The first turning body of a painting robot's wrist carries hoses and gears round a 60° corner. Zero is the forearm's front face, on the roll axis; the bend axis crosses it at 230 mm.

On the roll axis:
- Ring gear: face at 54, ten M4 screws on a 138 mm circle.
- Main bearing: 150 mm bore, 105 to 118.
- Seal sleeve: 160 mm bore, 131 to 142.
- Inside, two bearings of 126 mm outside diameter, at 58 to 66 and 122 to 130.

On the bend axis, from the crossing:
- Bearing: 176 mm outside diameter, 83 to 96.
- Retaining ring: face at 98, seven M4 on a 188 mm circle, 40° apart, the middle one at the inside of the bend.
- A gear 157 mm across turns behind that bearing.

The drive peaks at 180 N m. Grease inside, paint and solvent outside. Low mass matters. 400 a year.

A bent hollow body is awkward to machine from solid, so I sand-cast it in A356 round a bent core and mill it from its two ends.

The bend is a tube 196 mm in diameter with an 8 mm wall, on a 150 mm radius. Its section modulus is about 213 cm³, so 180 N m gives under 1 MPa. Casting sets the wall, not load.

The rear spigot is 149.97 mm outside and 126 mm inside, a 12 mm wall with bearings on both faces. It ends at 54.2, 0.2 mm short of the ring gear, so the gear's screws clamp the bearing stack and not the housing. In front of the main bearing a 160 mm step takes the seal sleeve.

The mouth thickens to 201 mm round the 176 mm bearing, and its 168 mm bore clears the gear. Both main bearing seats leave 0.03 mm for retaining compound, since pressing would squeeze thin rings. A threaded port in the bend's side lets grease in, and a drilled dot marks the axis's zero.

The model, in CadQuery:

```python
"""Roll housing."""

from math import radians, tan
import cadquery as cq

WRIST_X = 1070
OBLIQUE = 60  # degrees from the roll axis to the bend axis
FOREARM_X1 = 840
WRIST_POINT = WRIST_X - FOREARM_X1
B_ON_R = cq.Location((0, 0, WRIST_POINT), (0, 1, 0), OBLIQUE)
PITCH = {4: 0.7}  # ISO 261 coarse
LEAD_IN = 0.5
BOND, NIP = 0.03, 0.2  # play of a seat that takes retaining compound; gap under a flange whose pilot clamps a bearing
MARK_D, MARK_DEEP = 3, 1.5  # a drilled dot on each side of a joint; the two line up at the axis's zero
ROLL_TUBE_R, ROLL_WALL, ROLL_BEND_R, ROLL_COLLAR_R, ROLL_MOUTH_R = 98, 8, 150, 102, 100.5
MAIN_BEARING = (150, 176, 13)
BEND_BEARING = (110, 126, 8)
ROLL_BEARING_Z, BEND_BEARING_Z = 105, 83
BEND_SLEEVE_BEARINGS_Z = (58, 122)
ROLL_END_Z = 54 + NIP
ROLL_SEAM_Z = 142
ROLL_FACE_Z = 98
SEAL_LAND_D = 164
WRIST_TRACK = (160, SEAL_LAND_D, 11)
DRILL_POINT = 1 / tan(radians(59))  # length of a drill's point over its radius


def turned(profile, at=cq.Location()):
    """A solid turned about z of a frame, from half its section as (radius, z)."""
    solid = cq.Workplane("XZ").polyline(profile).close().revolve(360, (0, 0, 0), (0, 1, 0)).val()
    return cq.Workplane(obj=solid.moved(at))


def tapped_hole(d, depth):
    """What a blind tapped hole takes away, down from the origin."""
    r, core = d / 2, (d - PITCH[d]) / 2
    end = depth + 2.5 * PITCH[d]
    return turned(
        [(0, 0.5), (r, 0.5), (r, -depth), (core, -depth), (core, -end), (0, -end - core * DRILL_POINT)]
    ).val()


SHOULDER_D = MAIN_BEARING[1] - 8
ROLL_START_Z = WRIST_POINT - ROLL_BEND_R * tan(radians(OBLIQUE / 2))


def roll_tube(r):
    """The bend of the roll housing."""
    return (
        cq.Workplane("XY", origin=(0, 0, ROLL_START_Z))
        .circle(r)
        .revolve(OBLIQUE, (ROLL_BEND_R, 0, 0), (ROLL_BEND_R, 1, 0))
    )


def roll_spigot():
    """The spigot with the seat and shoulder for its main bearing, the seat of the seal's track, and the collar."""
    seat_r = (MAIN_BEARING[0] - BOND) / 2
    shoulder_r = MAIN_BEARING[0] / 2 + 4
    track_r = WRIST_TRACK[0] / 2
    shoulder = ROLL_BEARING_Z + MAIN_BEARING[2]
    return turned([
        (0, ROLL_END_Z),
        (seat_r - LEAD_IN, ROLL_END_Z),
        (seat_r, ROLL_END_Z + LEAD_IN),
        (seat_r, shoulder),
        (shoulder_r, shoulder),
        (shoulder_r, shoulder + 1.5),
        (track_r, shoulder + 1.5),
        (track_r, ROLL_SEAM_Z),
        (ROLL_COLLAR_R, ROLL_SEAM_Z),
        (100, ROLL_SEAM_Z + 8),
        (0, ROLL_SEAM_Z + 8),
    ])


def roll_outside():
    mouth = turned(
        [(0, ROLL_FACE_Z - 15), (100, ROLL_FACE_Z - 15), (ROLL_MOUTH_R, ROLL_FACE_Z), (0, ROLL_FACE_Z)], B_ON_R
    )
    return roll_tube(ROLL_TUBE_R).union(roll_spigot()).union(mouth)


def roll_room():
    """The hollow of the bend, short of the flanges at both ends."""
    seam_flange = cq.Workplane("XY", origin=(0, 0, ROLL_SEAM_Z)).circle(120).extrude(10)
    face_flange = cq.Workplane(cq.Plane(B_ON_R)).workplane(offset=ROLL_FACE_Z - 22).circle(120).extrude(22)
    return roll_tube(ROLL_TUBE_R - ROLL_WALL).cut(seam_flange).cut(face_flange)


def spigot_bore():
    """The seat of the bend sleeve's bearings, and the way through to the room."""
    r = BEND_BEARING[1] / 2
    seat_end = BEND_SLEEVE_BEARINGS_Z[1] + BEND_BEARING[2]
    return turned([
        (0, ROLL_END_Z - 0.5),
        (r + LEAD_IN, ROLL_END_Z - 0.5),
        (r + LEAD_IN, ROLL_END_Z),
        (r, ROLL_END_Z + LEAD_IN),
        (r, seat_end),
        (r - 1.25, seat_end),
        (r - 1.25, ROLL_SEAM_Z - 6),
        (70, ROLL_SEAM_Z - 6),
        (70, ROLL_SEAM_Z + 12),
        (0, ROLL_SEAM_Z + 12),
    ])


def mouth_bore():
    """The seat and shoulder of the bend axis's main bearing."""
    r = (MAIN_BEARING[1] + BOND) / 2
    return turned([
        (0, 62),
        (SHOULDER_D / 2, 62),
        (SHOULDER_D / 2, BEND_BEARING_Z),
        (r, BEND_BEARING_Z),
        (r, ROLL_FACE_Z - LEAD_IN),
        (r + LEAD_IN, ROLL_FACE_Z),
        (r + LEAD_IN, ROLL_FACE_Z + 0.5),
        (0, ROLL_FACE_Z + 0.5),
    ], B_ON_R)


housing = roll_outside().cut(roll_room()).cut(spigot_bore()).cut(mouth_bore())

# the gear's screws, in the end of the spigot
spigot_tap = tapped_hole(4, 10.5)
spigot_taps = (
    cq.Workplane(cq.Plane(origin=(0, 0, ROLL_END_Z), xDir=(1, 0, 0), normal=(0, 0, -1)))
    .polarArray(69, 18, 360, 10)
    .eachpoint(lambda loc: spigot_tap.moved(loc), True)
)
housing = housing.cut(spigot_taps)

# the bend ring's screws, in the face of the mouth
ring_tap = tapped_hole(4, 8)
ring_taps = (
    cq.Workplane(cq.Plane(B_ON_R))
    .workplane(offset=ROLL_FACE_Z)
    .polarArray(94, -120, 240, 7)
    .eachpoint(lambda loc: ring_tap.moved(loc), True)
)
housing = housing.cut(ring_taps)

# the port in the side of the bend
roll_port = cq.Workplane("XZ", origin=(20, ROLL_TUBE_R + 1, 218)).circle(10 / 2).extrude(10.5)
housing = housing.cut(roll_port)

# the home mark on the collar
roll_mark = turned(
    [(0, 1.5), (MARK_D / 2, 1.5), (MARK_D / 2, -MARK_DEEP), (0, -MARK_DEEP - MARK_D / 2 * DRILL_POINT)],
    cq.Location((1 - ROLL_COLLAR_R, 0, ROLL_SEAM_Z + 4), (0, 1, 0), -90),
)
housing = housing.cut(roll_mark)

result = housing
```
